This laboratory vessel stands steady, holds 1000 mL plus 80 mL of air, fits clamps for a round body 101 ± 1 mm across, weighs at most 680 g, drains at 135° of tilt, shows its level in 100 mL steps and is steamed at 121 °C; 200,000 are needed a year. Measured down from the rim, a GL45 cap (45 mm nominal, 4 mm pitch, neck root 42.3 mm at most) engages from 5.2 to 15.2 mm and needs 24 mm clear, while its 20° cone wedges into the 30 ± 0.5 mm bore with about 600 N. A springy ring, 0.2 mm a side tighter than the neck, snaps over a lip whose corners are 37.6 mm across at the rim, 39 mm at 1.1 mm (rounded 2.5 mm) and 38 mm at 3.2 mm; its foot, at 3.7 mm, needs 1 mm free below.

Steam and sudden cooling call for borosilicate 3.3, and the volume for blowing in a mould whose neck ring forms thread and lip and whose plunger sizes the bore. A 4 mm wall leaves a room 93 mm across and about 1102 mL to the brim, for some 620 g of glass.

The shoulder stands 38° from the axis, so at 135° of tilt it still falls 7° toward the mouth. The base is pushed up 3 mm, leaving a standing ring, so no bulge in the middle can rock it.

The bore's edge is rounded to 0.8 mm: the cone seats on a smooth curve, not on a corner that chips. The thread stops at a ledge 4.7 mm below the rim, which leaves the ring its 1 mm. The bead's top lies 24 mm down, clear of the cap.

Seven enamel lines, 14.7 mm apart, are fired onto the straight wall; cut lines would start cracks.

CAD program (FreeCAD, mm):

```python
"""Bottle, standing on z = 0 with its mouth up; the rim, from which the brief measures down, is at RIM_Z."""

import math
import FreeCAD as App
import Part
from FreeCAD import Vector


def lean(height, angle):
    """How far a face at that angle to the axis runs sideways over that height."""
    return height * math.tan(math.radians(angle))


THREAD_R = 45 / 2
ROOT_R = 42.3 / 2
BODY_R = 50.5
RIM_Z = 225
WALL, FLOOR = 4, 4.5  # the room holds 1100 mL to the brim
FOOT_R, HEEL_Z = 48, 16
PUSH_UP, PUSH_UP_R = 3, 29
STAND_R = 39
SHOULDER_Z, SHOULDER_ANGLE = 143, 38
STEP_R, STEP_Z, STEP_TOP = 45.5, 152, 154.5  # the step stands near the 1000 mL level
NECK_R = 21
NECK_Z = STEP_TOP + (STEP_R - NECK_R) / lean(1, SHOULDER_ANGLE)
BEAD_R, BEAD_H, BEAD_CONE = 23.7, 2.2, 3.8
BEAD_TOP = RIM_Z - 24  # GL45 neck: 24 clear under the rim
BORE_R, BORE_EDGE = 15, 0.8  # GL45 neck: bore 30, whose rounded edge is the seal's seat
ROOM_R, ROOM_STEP_R = BODY_R - WALL, STEP_R - WALL
DROP = lean(WALL, SHOULDER_ANGLE / 2)  # the shoulder's inside corners lie so far under its outside ones
BORE_Z = STEP_TOP - DROP + (ROOM_STEP_R - BORE_R) / lean(1, SHOULDER_ANGLE)
LEDGE_Z = RIM_Z - 4.7  # leaves 1 under the pouring ring for a thumbnail
THREAD_TOP, CHAMFER = LEDGE_Z, 0.5  # the thread starts through its chamfer
THREAD_END, RUN_OUT = RIM_Z - 20.5, 1.5
LIP_R, LIP_Z, LIP_ROUND = 19.5, RIM_Z - 1.1, 2.5  # round lip that carries the pouring ring
RIM_R, GROOVE_R, GROOVE_Z = 18.8, 19, RIM_Z - 3.2  # where it ends above and below
TICKS, TICK_ML, TICK_Z = 7, 100, 36.3
TICK_STEP = 1000 * TICK_ML / (math.pi * ROOM_R ** 2)
TICK_W, ENAMEL = 0.8, 0.1
SCALE_AT, LONG_TICK, SHORT_TICK, SPINE_W = -75.5, 16, 9.5, 1  # degrees round the body
TICK_HEIGHTS = [TICK_Z + i * TICK_STEP for i in range(TICKS)]
STOP_R = 17.6
BOTTLE_OUTSIDE = [
    (0, PUSH_UP, 0), (PUSH_UP_R, PUSH_UP, 10), (STAND_R, 0, 10),  # base
    (FOOT_R, 0, 7), (BODY_R, HEEL_Z, 40),  # heel
    (BODY_R, SHOULDER_Z, 22), (STEP_R, STEP_Z, WALL), (STEP_R, STEP_TOP, 4), (NECK_R, NECK_Z, 15),  # shoulder
    (NECK_R, BEAD_TOP - BEAD_H - BEAD_CONE, 3), (BEAD_R, BEAD_TOP - BEAD_H, 1.5), (BEAD_R, BEAD_TOP, 1.2),  # bead
    (ROOT_R, BEAD_TOP, 0.8), (ROOT_R, THREAD_END - RUN_OUT, 0.8),
    (THREAD_R, THREAD_END, 0), (THREAD_R, THREAD_TOP - CHAMFER, 0), (THREAD_R - CHAMFER, THREAD_TOP, 0),  # thread
    (GROOVE_R, LEDGE_Z, 0.5), (GROOVE_R, GROOVE_Z, 1),  # groove
    (LIP_R, LIP_Z, LIP_ROUND), (RIM_R, RIM_Z, 0.2), (STOP_R, RIM_Z, 0)]  # lip
BOTTLE_INSIDE = [
    (0, PUSH_UP + FLOOR, 0), (PUSH_UP_R, PUSH_UP + FLOOR, 15), (STAND_R, FLOOR, 5),  # floor
    (FOOT_R - WALL, FLOOR, WALL), (ROOM_R, HEEL_Z, 30),  # heel
    (ROOM_R, SHOULDER_Z - DROP, 18), (ROOM_STEP_R, STEP_Z - DROP, WALL), (ROOM_STEP_R, STEP_TOP - DROP, WALL),  # step
    (BORE_R, BORE_Z, 24),  # even shoulder, thickening into the neck
    (BORE_R, RIM_Z, BORE_EDGE), (STOP_R, RIM_Z, 0)]  # mouth
AXIS = Vector(0, 0, 1)


def outline(corners):
    """A line through (radius, height, corner radius)."""
    points = [Vector(r, 0, z) for r, z, _ in corners]
    edges = []
    start = points[0]
    for i in range(1, len(points) - 1):
        corner, radius = points[i], corners[i][2]
        if radius == 0:
            edges.append(Part.LineSegment(start, corner).toShape())
            start = corner
            continue
        back = (points[i - 1] - corner).normalize()
        ahead = (points[i + 1] - corner).normalize()
        half = back.getAngle(ahead) / 2
        reach = radius / math.tan(half)
        middle = corner + (back + ahead).normalize() * (radius / math.sin(half) - radius)
        arc_start, arc_end = corner + back * reach, corner + ahead * reach
        edges.append(Part.LineSegment(start, arc_start).toShape())
        edges.append(Part.Arc(arc_start, middle, arc_end).toShape())
        start = arc_end
    edges.append(Part.LineSegment(start, points[-1]).toShape())
    return edges


def enamel(z, height, arc):
    """A patch of the scale from z up, over that arc from the scale's upright edge."""
    r1, r2 = BODY_R - ENAMEL, BODY_R + ENAMEL
    profile = Part.makePolygon([
        Vector(r1, 0, z), Vector(r2, 0, z), Vector(r2, 0, z + height), Vector(r1, 0, z + height), Vector(r1, 0, z)])
    patch = Part.Face(profile).revolve(Vector(0, 0, 0), AXIS, arc)
    return patch.rotated(Vector(0, 0, 0), AXIS, SCALE_AT)


edges = outline(BOTTLE_OUTSIDE) + outline(BOTTLE_INSIDE)
edges.append(Part.LineSegment(Vector(0, 0, PUSH_UP), Vector(0, 0, PUSH_UP + FLOOR)).toShape())
profile = Part.Face(Part.Wire(Part.sortEdges(edges)[0]))
bottle = profile.revolve(Vector(0, 0, 0), AXIS, 360)

# Ticks, the long ones at the even hundreds, and the upright line that joins them
scale = []
for heights, arc in ((TICK_HEIGHTS[::2], LONG_TICK), (TICK_HEIGHTS[1::2], SHORT_TICK)):
    for z in heights:
        scale.append(enamel(z - TICK_W / 2, TICK_W, arc))
scale.append(enamel(TICK_Z, TICK_HEIGHTS[-1] - TICK_Z, SPINE_W))

result = bottle.fuse(scale).removeSplitter()
Part.show(result)
```
